Sand ruins the track under a shaft seal, and a motor shaft is dear. Design a renewable sleeve for our underwater thruster, 1,000 a year plus spares.

Zero is the rear face of the thrust bearing, whose inner ring is 12 x 17 mm; positive is toward the propeller. The shaft is 11.97 mm to position 31 and thinner behind, with an O-ring at 27 to 29. Two lip seals for a 15 mm track are fitted first, and touch at about 11 and 21. Their housing ends at 27. The propeller's front face is at 32; behind it is a recess 15.5 mm wide, 6.5 deep. A loose 4 mm drive pin crosses the shaft at 36, and the sleeve has to turn with it.

The propeller's 360 N of thrust and 1,250 N of nut clamping go through the sleeve to the bearing. Surface speed reaches 3.5 m/s, in salt water.

316 stainless resists the salt but is too soft for sandy lips, so the track is turned and ground to 14.9 mm and hard chromed up to 15. The bore is 12 mm and slides on the shaft, over its O-ring.

The front end tapers over 2 mm, so that it opens the lips without cutting them. This nose also passes the load to the bearing's inner ring. Its flat face runs from 12.6 to 14.3 mm, about 36 mm², so 1,610 N gives 45 MPa.

A 28 mm flange, 4 mm thick, ends at 32. It seats the propeller and throws sand outward, 1 mm behind the seal housing.

Behind the flange the sleeve runs on for 6 mm into the propeller's recess. A 4.2 mm slot across this end takes the drive pin, which turns the sleeve; with the pin out, the sleeve pulls straight off. The slot stops 1.5 mm short of the flange and clears the pin by 0.5 mm.

CAD program (CadQuery, mm):

```python
"""Seal sleeve. Z0 bears on the rear bearing's inner ring."""

import cadquery as cq

EDGE = 0.3  # broken edge at a seam
LEAD = 0.5  # lead-in chamfer
BEARING_BORE = 12
BEARING_W = 8
REAR_BEARING_AT = 107
PROP_AT = 147
TRACK_AT = REAR_BEARING_AT + BEARING_W
TRACK_D, TRACK_RAMP_L = 14.9, 2  # 15 with its hard chrome
SLINGER_D, SLINGER_T = 28, 4
FORK_L, FORK_W, FORK_FLOOR = 6, 4.2, 1.5  # straddles the drive pin


def half_section(*corners):
    """A section to revolve about Z, from (diameter, z) corners."""
    return cq.Workplane("XZ").polyline([(d / 2, z) for d, z in corners]).close()


PROP_SEAT = PROP_AT - TRACK_AT

flange, end = PROP_SEAT - SLINGER_T, PROP_SEAT + FORK_L
sleeve = half_section(
    (BEARING_BORE, TRACK_RAMP_L / 2), (BEARING_BORE + 2 * EDGE, 0), (TRACK_D - 2 * EDGE, 0), (TRACK_D, TRACK_RAMP_L), (TRACK_D, flange),
    (SLINGER_D, flange), (SLINGER_D, PROP_SEAT), (TRACK_D, PROP_SEAT), (TRACK_D, end - LEAD), (TRACK_D - 2 * LEAD, end), (BEARING_BORE, end),
).revolve(360, (0, 0, 0), (0, 1, 0))
fork = cq.Workplane("XY").workplane(offset=end).rect(SLINGER_D, FORK_W).extrude(FORK_FLOOR - FORK_L)

result = sleeve.cut(fork)
```
